Design the driving gear for a small aircraft servo, 500 a year. It sits on a gearmotor's plain 6 mm shaft, which stands 20 mm out of the gearhead and may be drilled.

From the gearhead's face: a mounting plate fills the first 6 mm, the mating gear's teeth run from 8 to 14 mm, and the next wall is at 22 mm. The mating gear has 60 teeth, module 0.8, a pressure angle of 25° and a profile shift of -0.3. The centres are 30 mm apart in mesh, and the ratio is 4 to 1.

The torque is 1.13 N m when the servo's clutch slips, in both directions. The gears are parted and meshed again at every engagement, with teeth meeting tip to tip at times. They're greased.

The ratio gives 15 teeth. A shift of +0.3 matches the gear's -0.3, keeps the 30 mm centres and thickens the smaller gear's teeth.

Tips that clash need a hard skin on a tough core, so it's 16MnCr5, hobbed and case-hardened, with the bore ground afterwards. A phosphate coat holds the grease. The tooth force is 1.13 / 0.006 = 188 N. Over a face of 6 mm and module 0.8 that is 39 MPa, or about 100 MPa with a form factor near 0.4.

The teeth are 7 mm wide, to cover the gear's 6 with 0.5 over at each side. A hub 5 mm long carries a 2 mm roll pin through the shaft, where a set screw could work loose under reversals. The hub's 10 mm is less than the 10.5 mm across the tooth roots, so the hob runs out freely. Tooth ends are chamfered by 0.3 mm.

The model, in build123d:

```python
"""Pinion. z = 0 is the hub's free end, 19.5 mm from the gearhead's face; +z points to the gearhead."""

import math
from build123d import *

def polar(radius, angle):
    return Vector(radius, 0).rotate(Axis.Z, angle)


LEAD_IN = 0.4  # chamfer of the hub's end and of the bore's mouth at the teeth
MODULE = 0.8
PRESSURE_ANGLE = 25
PINION_TEETH = 15
SHIFT = 0.3  # profile shift, plus on the pinion and minus on the gear
BACKLASH = 0.04  # taken off the teeth of each
PINION_FACE = 7
PINION_HUB_D, PINION_HUB_L = 10, 5
TOOTH_BREAK = 0.3  # chamfer on the ends of the teeth
BLANK_OVER = 0.02  # the blanks stand this much over the tip circles
DRIVE_SHAFT_D = 6  # the gearmotor's
SMALL_PIN_D = 2


def half_section(corners):
    """The half section of a turned piece, through (diameter, z, chamfer) corners; the chamfer may be left off."""
    with BuildSketch(Plane.XZ) as sketch:
        Polygon(*[(corner[0] / 2, corner[1]) for corner in corners], align=None)
        for d, z, *edge in corners:
            if edge:
                chamfer(sketch.vertices().sort_by_distance((d / 2, z, 0))[0], edge[0])
    return sketch.sketch


def tip_diameter(teeth, shift):
    return MODULE * (teeth + 2 + 2 * shift)


def involute_teeth(teeth, shift):
    """The outline of a spur gear, with a tooth on +x."""
    pressure = math.radians(PRESSURE_ANGLE)
    base, tip = MODULE * teeth / 2 * math.cos(pressure), tip_diameter(teeth, shift) / 2
    root = tip - 2.25 * MODULE
    start = max(base, root)

    def flank(radius, side):
        roll = math.acos(base / max(radius, base))
        half = (math.pi / 2 + 2 * shift * math.tan(pressure) - BACKLASH / MODULE) / teeth + math.tan(pressure) - pressure - math.tan(roll) + roll
        return polar(radius, side * math.degrees(half))

    with BuildSketch() as tooth:
        with BuildLine():
            for side in (1, -1):
                ThreePointArc(flank(start, side), flank(start + 0.4 * (tip - start), side), flank(tip, side))
            ThreePointArc(flank(tip, 1), (tip, 0), flank(tip, -1))
            Polyline(flank(start, 1), flank(start, 1) * 0.9, flank(start, -1) * 0.9, flank(start, -1))
        make_face()
    with BuildSketch() as wheel:
        Circle(root)
        with PolarLocations(0, teeth):
            add(tooth.sketch)
    return wheel.sketch


def pinion_section():
    blank, length = tip_diameter(PINION_TEETH, SHIFT) + BLANK_OVER, PINION_HUB_L + PINION_FACE
    return [(DRIVE_SHAFT_D, 0), (PINION_HUB_D, 0, LEAD_IN), (PINION_HUB_D, PINION_HUB_L), (blank, PINION_HUB_L, TOOTH_BREAK), (blank, length, TOOTH_BREAK), (DRIVE_SHAFT_D, length, LEAD_IN)]


with BuildPart() as pinion:
    extrude(involute_teeth(PINION_TEETH, SHIFT), PINION_HUB_L + PINION_FACE)
    revolve(half_section(pinion_section()), Axis.Z, mode=Mode.INTERSECT)
    with Locations((0, 0, PINION_HUB_L / 2)):
        Cylinder(SMALL_PIN_D / 2, 2 * PINION_HUB_D, rotation=(0, 90, 0), mode=Mode.SUBTRACT)

result = pinion.part
```
